At the elbow of a door closer's arm, a sheet-steel channel swings on a pin. This part holds the pin's bearing liner in the channel. Depths are from the channel's top face.
- Channel: web 1.5 mm thick, 15 mm wide inside, with a 1 mm inside radius where it bends into the walls. It has a 12 mm hole, countersunk at 90° to 13 mm on top, and nothing may stand above it.
- Liner, pressed in from below: 10 mm outside, 8 mm bore, 9.5 mm long including a flange 15 mm across and 1 mm thick. The flange's lower face runs on the arm, 9.5 mm down.
- Radial load: 770 N, in either direction.
- It must never work loose in 500,000 cycles.
- Quantity: 50,000 a year.

The channel's web alone would support the liner over 1.5 mm, or 770 / (8 × 1.5) = 64 MPa on the pin. Collar and neck together back it over 8.5 mm, up to its flange, which brings this down to 11 MPa.

I cold-form it from C10C as a cup, pierce it, and ream the bore to 10 mm for the press fit. The steel stays soft enough to rivet.

The collar is 14 mm across, which leaves 0.5 mm to each wall of the channel, and 2 mm thick around the liner. Its length is what remains of the stack: 9.5 − 1.5 − 1 = 7 mm. A 12 mm neck passes up through the web, and a punch flares its rim to 13 mm in the countersink. The joint ends flush on top, and the collar's shoulder bears on the web from below. A 0.4 mm chamfer ends the shoulder at 13.2 mm. The web is flat over 15 − 2 × 1 = 13 mm, and 0.1 mm further out the bend has come down by only 0.005 mm, which the riveting presses flat.

The part in CadQuery (millimetres):

```python
"""Elbow bush. A collar that is riveted into the channel and carries the liner.

z = 0 is the web's underside, 1.5 mm below the channel's top face, and z points up.
ARM_Z and CHANNEL_TOP are heights above the underside of the closer's cover.
"""

import cadquery as cq

EDGE = 0.4
ARM_T = 5
ARM_Z = 77
CHANNEL_T = 1.5
CHANNEL_TOP = 91.5
BUSH_D, BUSH_NECK_D, BUSH_SINK_D = 14, 12, 13  # its neck is flared into the channel's countersink
ELBOW_D = 8
LINER_T = 1
ELBOW_LINER_L = CHANNEL_TOP - ARM_Z - ARM_T
BUSH_L = ELBOW_LINER_L - LINER_T - CHANNEL_T

flare = (BUSH_SINK_D - BUSH_NECK_D) / 2
cone = cq.Solid.makeCone(
    BUSH_NECK_D / 2, BUSH_SINK_D / 2, flare, pnt=cq.Vector(0, 0, CHANNEL_T - flare)
)
bush = (
    cq.Workplane("XY")
    .circle(BUSH_D / 2)
    .extrude(-BUSH_L)
    .edges("%CIRCLE")
    .chamfer(EDGE)
    .union(cq.Workplane("XY").circle(BUSH_NECK_D / 2).extrude(CHANNEL_T))
    .union(cq.Workplane(obj=cone))
    .faces(">Z")
    .workplane(origin=(0, 0, CHANNEL_T))
    .hole(ELBOW_D + 2 * LINER_T)
)

result = bush
```
